- An excavator's boom post turns about an upright axis. A pair of level levers on its right side lets a cylinder turn it.
- Datum: that upright axis.
- The cylinder's pin stands 207 mm to the right and 37 mm ahead. A steel collar, 65 mm outside, holds it and is welded into the lever.
- The post's flat side plate has its outer face 121 mm to the right. At the levers' height it runs from 66 mm to more than 230 mm ahead.
- The cylinder's eye, 46 mm wide, works between the two levers.
- Push: 93 kN on the pair, pointing forward. Relative to the post, its line turns from 54 degrees outward to 71 degrees inward over the travel.
- Outdoors, with shocks from the tool.
- Yearly need: 24.

The pin lies 29 mm behind the side plate's rear edge, so the lever has to sweep forward to find its footing. I give it a foot 120 mm long, from 70 to 190 mm ahead of the axis. Starting 4 mm inside the plate's edge leaves a ledge for the weld.

The worst case is not the longest turning lever but the end of travel where the push points outward and also peels the lever off the plate. Each lever takes 46 kN there, and the moment about the middle of the foot comes to 5.9 kN m. With 15 mm plate that is 5,900,000 / (15 × 120² / 6) = 164 MPa in bending, plus about 20 of direct pull. But the lever meets the plate at a slant, and its narrowest loaded section lies square across it from the foot's rear end, only 83.4 mm wide. The push passes 83 mm from the middle of that section and bends it with 3.87 kN m: 3,870,000 / (15 × 83.4² / 6) = 223 MPa, plus about 5 of direct pull. That 228 MPa governs. S355 yields at 355, which leaves a margin of 1.5.

The outer end is a 45 mm radius about the pin, with a 65.4 mm hole for the collar. Two straight tangents run from it to the ends of the foot. The piece is flat, so laser cutting finishes it.

CAD program (CadQuery, mm):

```python
"""Swing lever."""

from math import asin, atan2, cos, degrees, dist, radians, sin
import cadquery as cq

LUG = 15
HEAVY = 20
WELD_PLAY = 0.4  # of a boss or collar in its cut hole
COLLAR = 65
LUG_R = 45
FOOT_BOSS = 200
FOOT_GAP = FOOT_BOSS + 2
LEVER_R = 210
LEVER_LEAD = 10
POST_BACK = 66


def polar(r, angle, centre=(0, 0)):
    return centre[0] + r * cos(radians(angle)), centre[1] + r * sin(radians(angle))


def heading(a, b):
    return degrees(atan2(b[1] - a[1], b[0] - a[0]))


def tangent(a, b):
    """The ends of the line from circle a to circle b. A circle is (x, y, r), r positive where the path turns left."""
    normal = heading(a, b) - degrees(asin((b[2] - a[2]) / dist(a[:2], b[:2]))) - 90
    return polar(a[2], normal, a), polar(b[2], normal, b)


LEVER_END = polar(LEVER_R, 180 + LEVER_LEAD)
CHEEK_OUT = FOOT_GAP / 2 + HEAVY

lug = (*LEVER_END, LUG_R)
lug_leave, cheek_low = tangent(lug, (-CHEEK_OUT, -190, 0))
cheek_high, lug_meet = tangent((-CHEEK_OUT, -POST_BACK - 4, 0), lug)

result = (
    cq.Workplane("XY")
    .moveTo(*lug_leave)
    .lineTo(*cheek_low)
    .lineTo(*cheek_high)
    .lineTo(*lug_meet)
    .tangentArcPoint(lug_leave, relative=False)
    .close()
    .extrude(LUG)
    .faces(">Z")
    .workplane(origin=(*LEVER_END, 0))
    .hole(COLLAR + WELD_PLAY)
)
```
